- Carries cutter and motor rotor of a milling spindle: 25,000 rpm, 1.6 Nm. Cone runout: 0.005 mm at most.
- Heights run from the nose face. Nose to ISO 15488 ER25, nut M32 x 1.5, tightened to 100 Nm. The user holds the shaft with a flat 27 mm spanner, 5 to 6 mm thick; a fixed cover starts at 20 mm.
- Front bearings: 35 mm bore, at 38 to 52 and 60 to 74 mm. Rear bearing: 20 mm bore, at 205 to 217 mm. Their corners are chamfered 0.8 mm, and their inner rings must stay tight at speed. They are of class P4, each marked with its true bore.
- A sealing ring fills 28 to 38 mm. Locknuts, 8 mm thick: M35 x 1.5 from 20 mm, M20 x 1 from 217 mm.
- Rotor core and balance rings, 26 mm bore, are shrunk on from the rear between 87 and 185 mm. The balance rings' bores are chamfered 0.8 mm at the end toward the nose.
- Cutting force: 500 N at the nose, sideways or axially.
- Chips and coolant mist at the nose. 200 yearly.

Cone and journals must be hard and true, next to three fine threads. Nitriding 31CrMoV9 hardens without a quench, so the cut threads do not distort; they are masked. The shaft is turned, milled, nitrided, ground and balanced.

A 41 mm collar at 74 mm backs the front bearings. Behind it the diameters fall from 26.04 to 25 to 20.003 mm, so each ring slides freely to its seat. The front journal is 35.007 mm. Both journals are ground to the bores marked on the rings, 0.007 mm over in front and 0.003 mm at the rear; the sizes here are for bores of exactly 35 and 20 mm. Shoulder radii of 0.6 mm clear the chamfers of bearings and balance ring, and relief grooves end both locknut threads.

500 N at the nose gives 181 N at the rear bearing. Where the rotor seat begins, that bends the shaft with 181 x 124 / 1725 mm³ = 13 MPa.

The spanner flats run from 13 to 19.5 mm, and their end shoulder keeps the spanner off the cover. At 100 Nm a 5 mm jaw presses with about 100,000 / (2/3 x 8.6² x 5) = 406 MPa at its edge, which is still to be tested.

The model, in CadQuery:

```python
"""Shaft."""

from math import radians, tan
import cadquery as cq

NOSE_THREAD = (32, 1.5)  # ISO 15488 ER25 nut
FRONT_THREAD, REAR_THREAD = (35, 1.5), (20, 1)  # locknuts
FRONT_FIT, REAR_FIT = 0.007, 0.003  # the inner rings stay tight as they grow at top speed
ROTOR_FIT = 0.04
EDGE = 0.5
ER_MOUTH = 25
ER_ANGLE = 8
ER_CLEAR_D = 17
ER_DEPTH = 45
ER_CONE_L = (ER_MOUTH - ER_CLEAR_D) / 2 / tan(radians(ER_ANGLE))
FLATS_AF, FLATS_Z, FLATS_W, FLATS_R = 27, 13, 6.5, 0.5
FRONT_BORE, FRONT_W = 35, 14
REAR_BORE, REAR_W = 20, 12
FRONT_NUT_Z = 20
NUT_T = 8
LAB_Z = FRONT_NUT_Z + NUT_T
LAB_L = 10
FRONT_Z, SPACER_L = LAB_Z + LAB_L, 8
SPACER_Z = FRONT_Z + FRONT_W
COLLAR_Z, COLLAR_L = SPACER_Z + SPACER_L + FRONT_W, 6
INNER_SHOULDER = 41
REAR_Z, REAR_SHOULDER = 205, 25
REAR_NUT_Z = REAR_Z + REAR_W
SHAFT_L = REAR_NUT_Z + NUT_T + 1
FRONT_RELIEF, REAR_RELIEF = (32.6, LAB_Z + 1, 3), (18.4, REAR_NUT_Z - 1.5, 2)  # root, start, width
CORE_Z = 101
CORE_L = 70
ROTOR_BORE = 26
ROTOR_SHOULDER = 32
RING_T = 8
BALANCE_T = 6
SEAT_Z, SEAT_END = CORE_Z - RING_T - BALANCE_T, CORE_Z + CORE_L + RING_T + BALANCE_T
JOURNAL_D, SEAT_D, TAIL_D = FRONT_BORE + FRONT_FIT, ROTOR_BORE + ROTOR_FIT, REAR_BORE + REAR_FIT
ROOT_R = 0.6
LEAD_IN = 3
SIDES = (-1, 1)


def turned(*corners):
    """A turned shape from its (diameter, z) corners."""
    points = [(d / 2, z) for d, z in corners]
    return cq.Workplane("XZ").polyline(points).close().revolve(360, (0, 0), (0, 1))


def ring(inner, outer, z, length):
    return turned((inner, z), (outer, z), (outer, z + length), (inner, z + length))


def rims(piece, *corners):
    """The circular edges at these (diameter, z) corners."""
    return piece.edges("%CIRCLE").filter(
        lambda e: any(abs(2 * e.radius() - d) < 1e-3 and abs(e.Center().z - z) < 1e-3 for d, z in corners)
    )


def shaft_contour(stock=0, under=0):
    """The shaft's outside. Stock would be left for grinding on journals, rotor seat and their shoulders, and under taken off the threads' crests; the finished shaft has both at 0."""
    nose, front, rear = (d - under for d, _ in (NOSE_THREAD, FRONT_THREAD, REAR_THREAD))
    journal, seat, tail = (d + 2 * stock for d in (JOURNAL_D, SEAT_D, TAIL_D))
    front_end, rear_start = FRONT_RELIEF[1] + EDGE, REAR_RELIEF[1] + EDGE
    return [(nose - 2, 0), (nose, 1), (nose, FRONT_NUT_Z), (front - 2, FRONT_NUT_Z), (front, FRONT_NUT_Z + 1),
            (front, front_end), (journal, front_end + 1), (journal, COLLAR_Z - stock), (INNER_SHOULDER, COLLAR_Z - stock),
            (INNER_SHOULDER, COLLAR_Z + COLLAR_L), (ROTOR_SHOULDER, SEAT_Z + stock), (seat, SEAT_Z + stock), (seat, SEAT_END),
            (REAR_SHOULDER, SEAT_END + LEAD_IN), (REAR_SHOULDER, REAR_Z + stock), (tail, REAR_Z + stock),
            (tail, rear_start), (rear, rear_start + 1), (rear, SHAFT_L - 1), (rear - 2, SHAFT_L)]


shaft = turned((0, 0), *shaft_contour(), (0, SHAFT_L))
shaft = rims(shaft, (JOURNAL_D, COLLAR_Z), (SEAT_D, SEAT_Z), (TAIL_D, REAR_Z)).fillet(ROOT_R)
for root, z, width in (FRONT_RELIEF, REAR_RELIEF):
    shaft = shaft.cut(ring(root, INNER_SHOULDER, z, width))

# ER25 collet seat and room for the cutter's shank
shaft = shaft.cut(
    turned((0, 0), (ER_MOUTH, 0), (ER_CLEAR_D, ER_CONE_L), (ER_CLEAR_D, ER_DEPTH), (0, ER_DEPTH))
)

flats = (
    cq.Workplane("XY", origin=(0, 0, FLATS_Z + FLATS_W / 2))
    .pushPoints([(s * FLATS_AF, 0) for s in SIDES])
    .box(FLATS_AF, 2 * FLATS_AF, FLATS_W)
    .edges("|Y")
    .fillet(FLATS_R)
)

result = shaft.cut(flats)
```
